Each canopy door is a 1.5 mm galvanised skin, 1,882 mm high, with corners of 60 mm radius. A push-on rubber seal runs round its inside on a 1.5 mm metal edge, 71.5 mm above the skin's inner face. The skin's own top and bottom flanges carry the seal along the level runs. We need the piece that carries it up each side and round the corners.

Datum: the skin's inner face at mid-height, on the seal's upright line, 24 mm in from the skin's edge. The level flanges' outer faces are at ±941 mm, and their ends are 50.3 mm inboard of that line. The seal turns at 40 mm radius. Outboard, the skin's edge fold begins 18.5 mm from the line.

On the hinge side, an earth stud for a 6 mm hole sits 28.5 mm above the skin, 869 mm above the middle. Doors hang on either hand. Two per door, 2,400 a year, outdoors.

One piece should fit left and right, so it is symmetrical about mid-height and is simply turned end for end. It is 1.5 mm galvanised sheet like the skin: laser cut, bent, spot welded and coated with the door.

The upright wall is 71.5 mm deep. Its ends are rolled to a 40 mm outer radius and run on 10 mm, so they meet the level flanges with a 0.3 mm gap. The seal then sits on one continuous line.

A foot 18 mm wide turns outward onto the skin for the welds and stops 0.5 mm short of the edge fold. It ends at ±881 mm, where the skin's corners start to round. Reliefs there separate the straight fold from the rolled ends.

There are two 6 mm holes, at ±869 mm. Whichever way the stile is turned, one of them is at the top for the stud.

CAD program (CadQuery, mm):

```python
"""Door stile."""

import cadquery as cq

SKIN = 1.5
BEND_R = {1: 1, 1.2: 3, 1.5: 3, 2: 2, 2.5: 2.5, 3: 3, 4: 4, 5: 5, 6: 7.5, 8: 10}  # inner radius by gauge
RELIEF, CORNER_GAP = 1.5, 0.3  # a relief reaches this far past its bend; the rolled ends stand this far off the skin
SETBACK = SKIN + BEND_R[SKIN] + RELIEF
SIDE = 760
MID = 200
POST_IN = 1270
DOOR_X, DOOR_Z, DOOR_H, DOOR_DEEP, DOOR_R = (MID + 8, POST_IN - 5), 1327, 1882, 73, 60
STILE_IN = 24
STILE_FOOT, STILE_TAIL = 18, 10  # a stile's ends are rolled round the corners and run on to meet the door's flanges
SEAL_R = 40
DOOR_STUD = (DOOR_X[1] - STILE_IN, SIDE - 30, 2196)

foot, top, deep = DOOR_H / 2 - DOOR_R, DOOR_H / 2, DOOR_DEEP - SKIN
tail = -SEAL_R - STILE_TAIL
seal_in = SEAL_R - SKIN
bend_in = BEND_R[SKIN]
bend_out = bend_in + SKIN

stile = (
    cq.Workplane("XZ", origin=(0, CORNER_GAP, 0))
    .moveTo(tail, -top)
    .lineTo(-SEAL_R, -top)
    .tangentArcPoint((SEAL_R, SEAL_R))
    .lineTo(0, top - SEAL_R)
    .tangentArcPoint((-SEAL_R, SEAL_R))
    .lineTo(tail, top)
    .lineTo(tail, top - SKIN)
    .lineTo(-SEAL_R, top - SKIN)
    .tangentArcPoint((seal_in, -seal_in))
    .lineTo(-SKIN, SEAL_R - top)
    .tangentArcPoint((-seal_in, -seal_in))
    .lineTo(tail, SKIN - top)
    .close()
    .extrude(CORNER_GAP - deep)
)

stile = stile.cut(
    cq.Workplane("XY")
    .box(SKIN, SETBACK, 2 * (foot + RELIEF), centered=(False, False, True))
    .translate((-SKIN, 0, 0))
)

flange = (
    cq.Workplane("XY")
    .moveTo(STILE_FOOT, 0)
    .lineTo(bend_out - SKIN, 0)
    .tangentArcPoint((-bend_out, bend_out))
    .lineTo(-SKIN, deep)
    .lineTo(0, deep)
    .lineTo(0, SKIN + bend_in)
    .tangentArcPoint((bend_in, -bend_in))
    .lineTo(STILE_FOOT, SKIN)
    .close()
    .extrude(foot, both=True)
)
stile = stile.union(flange)

# the earth stud goes in the upper one
stud_y, stud_z = SIDE - SKIN - DOOR_STUD[1], DOOR_STUD[2] - DOOR_Z
stile = stile.cut(
    cq.Workplane("YZ")
    .pushPoints([(stud_y, -stud_z), (stud_y, stud_z)])
    .circle(6 / 2)
    .extrude(-SKIN)
)

result = stile
```
